- Right side plate of the box by which a floating row unit hangs on its links; a left one stands 174 mm away. The left one's holes are 21 mm, for the bolts' knurled necks, which keep the bolts from turning.
- Datum: the foot of the plate's rear edge, x forward, y up that edge. The rear edge meets a thick back plate 295 mm tall; a thin top plate lies on the upper edge.
- Three cross bolts with ground 19.95 mm shanks: upper link at (215, 243), lower link at (138, 32), spring at (116, 221) mm.
- Each shank ends 6.65 mm outside the plate's inner face; its last 1.5 mm is a lead-in taper. The nut's washer must bear on the shank and not squeeze the plate.
- Up to 5 kN on this plate at each link bolt, 1.5 kN at the spring.
- The links swing all day; play must stay small.
- 1,050 a year, in soil and dust.

The bolt shanks settle the thickness: anything over 6.65 mm would be pinched by the nut. Plate of 6.35 mm leaves 0.3 mm. Hot-rolled plate can run about that much over, and paint adds to it. The left plate, on which the bolts' heads bear, draws on the same 0.3 mm, and so does a box welded too wide. So once the holes are reamed, the washers' seats are faced wherever the box measures more than 174 + 2 × 6.35 = 186.7 mm from the heads' seats to them, and the seats of heads and washers stay bare. The shank fills the hole for only 6.65 − 1.5 = 5.15 mm, so at 5 kN a 20 mm hole bears 5,000 / (20 × 5.15) = 49 MPa, light for S355.

The outline follows the bolts. The full 295 mm height stands against the back plate for the longest weld. The front edge leans out from 162 mm wide at the foot to about 245 mm at the upper link bolt, then back to 226 mm at the top. Large radii at the two front corners still leave at least 30 mm from each bolt's middle to the edge, so 20 mm of steel surrounds every hole.

Welding pulls the box out of line by more than the 0.05 mm of play I want in the holes. So it is laser-cut with 18 mm holes, and after welding these are bored out and reamed to 20 mm, in line with those of the other cheek; a reamer alone would follow the pulled holes. The program draws the holes finished, so the file for the laser must have them at 18 mm.

CAD program (FreeCAD, mm):

```python
"""Right box cheek, with its holes as finished.

The origin is the axle of the unit's gauge wheel. The brief's datum, the foot of the rear edge, lies at x = 43.8, y = 625; the inner face is z = 0.
"""

import math
import FreeCAD as App
import Part
from FreeCAD import Vector

sin = lambda a: math.sin(math.radians(a))
cos = lambda a: math.cos(math.radians(a))
T6 = 6.35
T13 = 12.7
LEG_TUBE = (90, 60, 3, 6)
BAR_Z = 1005
PIVOT_Y, PIVOT_RISE = -60, 112
LINK = 334
LINK_SLOPE = 10
PIVOT_D = 20
REAR_PIVOT_Y, REAR_PIVOT_Z = PIVOT_Y - LINK * cos(LINK_SLOPE), BAR_Z - LINK * sin(LINK_SLOPE)
REAR_PINS = [(REAR_PIVOT_Y, REAR_PIVOT_Z + PIVOT_RISE), (REAR_PIVOT_Y, REAR_PIVOT_Z - PIVOT_RISE), (REAR_PIVOT_Y - 85, REAR_PIVOT_Z + 58)]
RAKE = 20
AXLE_Y = -335
GAUGE_R = 155
LEG_PLAY = 1.1
COLUMN_FRONT = LEG_TUBE[1] / 2 + LEG_PLAY
BOX_Z, BOX_FRONT, BOX_REAR = (625, 920), 290, COLUMN_FRONT + T13


def rounded(*corners):
    """A polygon; a corner's third number is its radius."""
    points = [Vector(c[0], c[1], 0) for c in corners]
    arcs, ends = [], []
    for i, c in enumerate(corners):
        p = points[i]
        if len(c) > 2:
            r = c[2]
            to_last = (points[i - 1] - p).normalize()
            to_next = (points[(i + 1) % len(points)] - p).normalize()
            half = to_last.getAngle(to_next) / 2
            setback = r / math.tan(half)
            start, end = p + to_last * setback, p + to_next * setback
            middle = p + (to_last + to_next).normalize() * (r / math.sin(half) - r)
            arcs.append(Part.Arc(start, middle, end).toShape())
            ends.append((start, end))
        else:
            arcs.append(None)
            ends.append((p, p))
    edges = []
    for i, arc in enumerate(arcs):
        edges.append(Part.LineSegment(ends[i - 1][1], ends[i][0]).toShape())
        if arc:
            edges.append(arc)
    return Part.Face(Part.Wire(edges))


def drill(shape, d, *points):
    """Holes along z, right through the plate."""
    for x, y in points:
        shape = shape.cut(Part.makeCylinder(d / 2, T6 + 2, Vector(x, y, -1)))
    return shape


def in_column(y, z):
    """Turns a point of the machine (y forward, z up) into the plate's own x and y; the plate leans back by RAKE."""
    return (y - AXLE_Y) * cos(RAKE) + (z - GAUGE_R) * sin(RAKE), (z - GAUGE_R) * cos(RAKE) - (y - AXLE_Y) * sin(RAKE)


hole = PIVOT_D

pins = [in_column(*p) for p in REAR_PINS]
cheek = rounded((BOX_REAR, BOX_Z[1]), (BOX_REAR, BOX_Z[0]), (pins[1][0] + 24, BOX_Z[0], 30), (BOX_FRONT + 4, pins[0][1], 60), (BOX_FRONT - 20, BOX_Z[1])).extrude(Vector(0, 0, T6))
cheek = drill(cheek, hole, *pins)

result = cheek
Part.show(result)
```
